The spindle of an indexing head carries a ring marked in single degrees. A fixed scale beside it must let the user read to 10 minutes of arc.

Requirements:
1. The degree ring is 214 mm in diameter. Its lines run to its rear edge, which stands 0.5 mm in front of the body's front face.
2. The scale's reading surface is to lie 107 mm from the spindle axis, level with the ring.
3. It sits on a machined flat 103 mm from that axis, 44 mm wide and reaching 19 mm back from the front face.
4. The flat has two M4 threads, 10 mm either side of its middle and 12 mm behind the front face.
5. The scale must shift at least 1 mm each way for zeroing.
6. Coolant splashes it. We need 600 a year.

The flat lies 4 mm below the reading surface, so the plate is 4 mm thick. Its footprint of 32 × 18 mm leaves room on the flat for shifting it sideways.

For 10 minutes I space the lines 11/6 of a degree apart, which is 10 minutes short of two degrees on the ring. Seven lines, three each side of zero, cover half a degree either way. The plate is flat and the ring round, so I place each line at 107 × sin of its angle; the outer ones fall 10.3 mm from the middle.

The two M4 screws pass through slots 4.5 mm wide that allow 1.5 mm each way, about 0.8 degrees at this radius.

The plate is milled from C45 flat bar. The lines are vees 0.15 mm wide, cut from the front edge with a 60 degree point, the zero and the end lines longer. Satin chrome resists coolant and does not glare.

The part in FreeCAD (millimetres):

```python
"""Spindle vernier: x runs across from its middle, y back from the body's front face, z outward from the flat, 103 mm from the spindle axis."""

import FreeCAD as App
import Part
from FreeCAD import Vector
from math import radians, sin, tan

CLEAR = {4: 4.5, 5: 5.5, 6: 6.6, 8: 9, 10: 11, 12: 12.5}
TICK_W, TICK_VEE, TICK_SHORT, TICK_LONG = 0.15, 60, 3, 4.5
TICK_DEEP = TICK_W / 2 / tan(radians(TICK_VEE / 2))
VERNIER_W, VERNIER_L, VERNIER_T, VERNIER_SHIFT, VERNIER_HOLES = 32, 18, 4, 3, [(-10, 12), (10, 12)]
SCALE_D = 214
VERNIER_TICKS = [(SCALE_D / 2 * sin(radians(k * 11 / 6)), TICK_SHORT if k % 3 else TICK_LONG) for k in range(-3, 4)]  # reads 10 minutes


def slot(x, y, length, width, height):
    a, r = length / 2, width / 2
    wire = Part.Wire([
        Part.LineSegment(Vector(x - a, y - r, 0), Vector(x + a, y - r, 0)).toShape(),
        Part.Arc(Vector(x + a, y - r, 0), Vector(x + a + r, y, 0), Vector(x + a, y + r, 0)).toShape(),
        Part.LineSegment(Vector(x + a, y + r, 0), Vector(x - a, y + r, 0)).toShape(),
        Part.Arc(Vector(x - a, y + r, 0), Vector(x - a - r, y, 0), Vector(x - a, y - r, 0)).toShape(),
    ])
    return Part.Face(wire).extrude(Vector(0, 0, height))


part = Part.makeBox(VERNIER_W, VERNIER_L, VERNIER_T, Vector(-VERNIER_W / 2, 0, 0))
for x, y in VERNIER_HOLES:
    part = part.cut(slot(x, y, VERNIER_SHIFT, CLEAR[4], VERNIER_T))  # slots, for setting the scale to zero
for x, length in VERNIER_TICKS:
    vee = Part.makePolygon([
        Vector(x, 0, VERNIER_T - TICK_DEEP),
        Vector(x + TICK_W, 0, VERNIER_T + TICK_DEEP),
        Vector(x - TICK_W, 0, VERNIER_T + TICK_DEEP),
        Vector(x, 0, VERNIER_T - TICK_DEEP),
    ])
    part = part.cut(Part.Face(vee).extrude(Vector(0, length, 0)))

result = part
Part.show(result)
```
